The motor controller of an electric skateboard sits in a sealed plastic case under the deck, and its heat must get out through the floor. Datum: centre of the face that your part turns up to the floor's gasket, z up, y along the board.

The floor has a window 106 (x) × 54 (y), with screw holes at x ±59.5, y ±24, and M3 screws come from inside. The gasket lies round the window. The board's underside is at z 4.8, with M3 holes at x ±47.5, y ±12. Its transistors cover 85 × 32 in the middle, over a soft pad squeezed to 0.8. Wire joints hang beneath the board at y ±22.5.

Allow for 40 W in lasting use. Air and spray pass lengthwise underneath; go no lower than z -11. No water may enter. 4,000 a year.

Everything except the bed's length is constant along the board, so the part is an extruded 6063-T6 profile, sawn to 70 and anodised. Fins along the air stream come free with the profile.

It is 130 wide with a 3 base. Seventeen fins, 1.8 thick with gaps of 3, reach 6 below the base. With the thick fins and the base that is about 0.027 m². At an assumed 40 W/m²K in moving air, 40 W warms it by some 37 K, which is to be tested.

On top, a bed 88 wide rises 4 to the pad. Rails beside it stand 0.8 higher, so the board lands on metal and the pad's squeeze is set without measuring. Both ends of the bed are milled away to leave 34. That clears the wire joints and gives the gasket a flat face.

Eight-wide fins sit under the screws. Every thread ends blind inside them, so no screw hole leads water in.

The model, in CadQuery:

```python
"""Heat sink."""

import cadquery as cq

SINK_W = 130
SINK_L = 70
SINK_H = 9
SINK_BASE = 3
BED_W = 88
BED_L = 34
BED_H = 4
RAIL_W = 7
PAD_GAP = 0.8
SINK_HOLES = [(x, y) for x in (-59.5, 59.5) for y in (-24, 24)]
BOARD_HOLES = [(s * (BED_W + RAIL_W) / 2, y) for s in (-1, 1) for y in (-12, 12)]
SINK_THREADS = [(0, 6, SINK_HOLES), (BED_H + PAD_GAP, 7.5, BOARD_HOLES)]  # M3: height, depth, places
UP = (True, True, False)


fins = (
    cq.Workplane("XY", origin=(0, 0, -SINK_H))
    .rarray(4.8, 1, 17, 1)
    .box(1.8, SINK_L, SINK_H, centered=UP)
    .edges("|Y and <Z")
    .fillet(0.6)
)
thick_fins = (  # thick fins take the screws
    cq.Workplane("XY", origin=(0, 0, -SINK_H))
    .pushPoints([(x, 0) for x, y in (SINK_HOLES + BOARD_HOLES)[::2]])
    .box(8, SINK_L, SINK_H, centered=UP)
    .edges("|Y and <Z")
    .fillet(1)
)
bed = (  # bed and rails for the controller
    cq.Workplane("XY")
    .box(BED_W + 2 * RAIL_W, BED_L, BED_H, centered=UP)
    .pushPoints([(x, 0) for x, y in BOARD_HOLES[::2]])
    .box(RAIL_W, BED_L, BED_H + PAD_GAP, centered=UP)
)

sink = (
    cq.Workplane("XY", origin=(0, 0, -SINK_BASE))
    .box(SINK_W, SINK_L, SINK_BASE, centered=UP)
    .union(fins)
    .union(thick_fins)
    .union(bed)
)
for z, depth, places in SINK_THREADS:
    top = cq.Workplane("XY", origin=(0, 0, z)).pushPoints(places)
    sink = sink.cut(top.circle(1.5).extrude(-depth))
    top = cq.Workplane("XY", origin=(0, 0, z)).pushPoints(places)
    sink = sink.cut(top.circle(1.25).extrude(-depth - 1))

result = sink
```
